- Shows how full a dust canister is, through the front of a household appliance.
- Sits in a flat recess in the front wall, 150 × 188 mm with 14 mm corner radii and 1.3 mm deep.
- Inside the recess is an opening of 142 × 180 mm, which leaves a ledge 4 mm wide all round to carry the pane.
- Wiped with a damp cloth and knocked now and then by a bag or a toy; indoors.
- No other load, and it is never opened.
- Must be cheap: 60,000 a year.

A flat pane needs no mould. I cut it from clear polycarbonate sheet on a steel-rule die, which also avoids a gate mark in view. Polycarbonate takes both the die and later knocks without cracking, where acrylic would tend to splinter.

The pane is 149.6 × 187.6 mm with 13.8 mm corners, so it drops into the recess with 0.2 mm of play on each side. It is 1.5 mm thick and stands 0.2 mm proud of the wall. The ledge leaves room for a line of glue all round, so the pane needs no holes or clips.

CAD program (OpenSCAD, mm):

```openscad
// Dock window.

$fn = 96;

DOCK_WINDOW_X = [-38, 112];  // the recess: its sides from the appliance's middle,
DOCK_WINDOW_Z = [248, 436];  // its lower and upper edge from the floor,
DOCK_WINDOW_CORNER = 14;     // and its corner radius

module rect(x, y, r) {
    translate([x[0] + r, y[0] + r])
        offset(r = r)
            square([x[1] - x[0] - 2 * r, y[1] - y[0] - 2 * r]);
}

module dock_window_plan(grow = 0) {
    offset(delta = grow)
        rect(DOCK_WINDOW_X, DOCK_WINDOW_Z, DOCK_WINDOW_CORNER);
}

module dock_window() {
    linear_extrude(height = 1.5)
        dock_window_plan(-0.2);
}

dock_window();
```
